This bracket closes one side of an open 1000 A switch, holds it on a vertical back plate and carries the earth connection. Heights are from the plate; lengths are from the switch's centre.

- Four M6 tie rods at ±92.5 mm, 29 and 59 mm high, clamp its back face.
- Two M12 fixing bolts at ±92.5 mm, 26 mm in front of the back face.
- A 15 mm shaft may cross at the centre, 43 mm high.
- An insulating sheet lies against the back face, its top edge 79 mm high. Live copper is behind it, so metal on the sheet must end at least 6 mm below that edge.
- An M12 earth stud at one end, pointing away along the length, with 24 mm washers.
- A pull on the switch lifts the worst fixing with 260 N.
- Indoor air, -25 to 40 °C.
- 3,000 a year.

Everything here hangs on one upright plate with three flanges, so I cut it by laser from 3 mm DC01 and bend it at a 3 mm radius. Zinc protects it. At 3,000 a year no blanking die is needed.

The web is 225 x 70 mm, which leaves 9 mm of sheet above it. Rod holes are 6.6 mm and the shaft hole is 16 mm. Between the feet the web stops 17 mm above the plate, so each foot's bend ends at free edges.

The feet are 40 mm wide. 260 N at 24.5 mm from the web's middle gives 6.4 N m on 60 mm³, or about 106 MPa. Their 13 mm slots are open at the front, to take up errors in the plate's drilling.

The earth tab is 30 mm wide. Its 13 mm hole sits 24 mm from the back face, so the washer lies flat, clear of the bend.

The model, in build123d:

```python
"""Front bracket, lying on its back face: x from the switch's centre, y up from the plate, z forward from the back face."""

from build123d import *

SIDES = (-1, 1)
M6_CLEAR = 6.6
STEEL_T, BEND_R = 3, 3  # sheet and inside bend radius
BEND_OUT = STEEL_T + BEND_R
ROD_X = 92.5
UPPER_ROD_Z = 59
LOWER_ROD_Z = 29
SHAFT_Z = 43
SHAFT_HOLE = 16
BRACKET_L, BRACKET_H, BRACKET_ARCH, CORNER_R = 225, 70, 17, 5
FOOT_W, FOOT_L, SLOT_W, SLOT_AT = 40, 34, 13, 20  # open slots for M12 fixing bolts, 185 apart and 26 from the back face, where a socket clears the rods
EARTH_Z, EARTH_W, EARTH_L, EARTH_AT, EARTH_HOLE = 41, 30, 38, 24, 13  # stud M12


def rounded(corners):
    """A face from corners (x, y, radius)."""
    with BuildSketch(mode=Mode.PRIVATE) as outline:
        with BuildLine():
            Polyline([c[:2] for c in corners], close=True)
        make_face()
        for x, y, radius in corners:
            if radius:
                fillet(outline.vertices().sort_by_distance((x, y, 0))[0], radius)
    face = outline.face()
    return face if face.normal_at().Z > 0 else -face


def bracket_web():
    end, leg = BRACKET_L / 2, BRACKET_L / 2 - FOOT_W
    half = [(leg, BRACKET_ARCH, CORNER_R), (leg, BEND_OUT, 0), (end, BEND_OUT, 0), (end, BRACKET_H, CORNER_R)]
    with BuildSketch(mode=Mode.PRIVATE) as web:
        add(rounded(half + [(-x, y, r) for x, y, r in reversed(half)]))
        with Locations([(s * ROD_X, z) for s in SIDES for z in (UPPER_ROD_Z, LOWER_ROD_Z)]):
            Circle(M6_CLEAR / 2, mode=Mode.SUBTRACT)
        with Locations((0, SHAFT_Z)):
            Circle(SHAFT_HOLE / 2, mode=Mode.SUBTRACT)
    return web.sketch


def flange(width, length):
    """The flat of a flange; y counts from the back of the web."""
    return rounded([(-width / 2, BEND_OUT, 0), (width / 2, BEND_OUT, 0),
                    (width / 2, length, CORNER_R), (-width / 2, length, CORNER_R)])


def bracket_foot():
    with BuildSketch(mode=Mode.PRIVATE) as foot:
        add(flange(FOOT_W, FOOT_L))
        with Locations((0, (SLOT_AT + FOOT_L) / 2)):
            SlotCenterToCenter(FOOT_L - SLOT_AT, SLOT_W, rotation=90, mode=Mode.SUBTRACT)
    return foot.sketch


def earth_tab():
    with BuildSketch(mode=Mode.PRIVATE) as tab:
        add(flange(EARTH_W, EARTH_L))
        with Locations((0, EARTH_AT)):
            Circle(EARTH_HOLE / 2, mode=Mode.SUBTRACT)
    return tab.sketch


def bent_up(flat, width):
    """A flange and its bend, for an edge along x that faces -y."""
    with BuildPart(mode=Mode.PRIVATE) as bent:
        with BuildSketch(Plane.YZ):
            with Locations((0, BEND_OUT)):
                Circle(BEND_OUT)
                Circle(BEND_R, mode=Mode.SUBTRACT)
            Rectangle(BEND_OUT, BEND_OUT, align=(Align.MAX, Align.MIN), mode=Mode.INTERSECT)
        extrude(amount=width / 2, both=True)
        with BuildSketch(Plane.XZ.offset(BEND_R)):
            add(flat)
        extrude(amount=STEEL_T)
    return bent.part


def make_rear_bracket():
    web, foot = bracket_web(), bent_up(bracket_foot(), FOOT_W)
    with BuildPart() as bracket:
        extrude(web, STEEL_T)
        with Locations([(s * ROD_X, BEND_OUT) for s in SIDES]):
            add(foot)
    return bracket.part


plain, tab = make_rear_bracket(), bent_up(earth_tab(), EARTH_W)
with BuildPart() as bracket:
    add(plain)
    with Locations(Location((BRACKET_L / 2, EARTH_Z), 90)):
        add(tab)

result = bracket.part
```
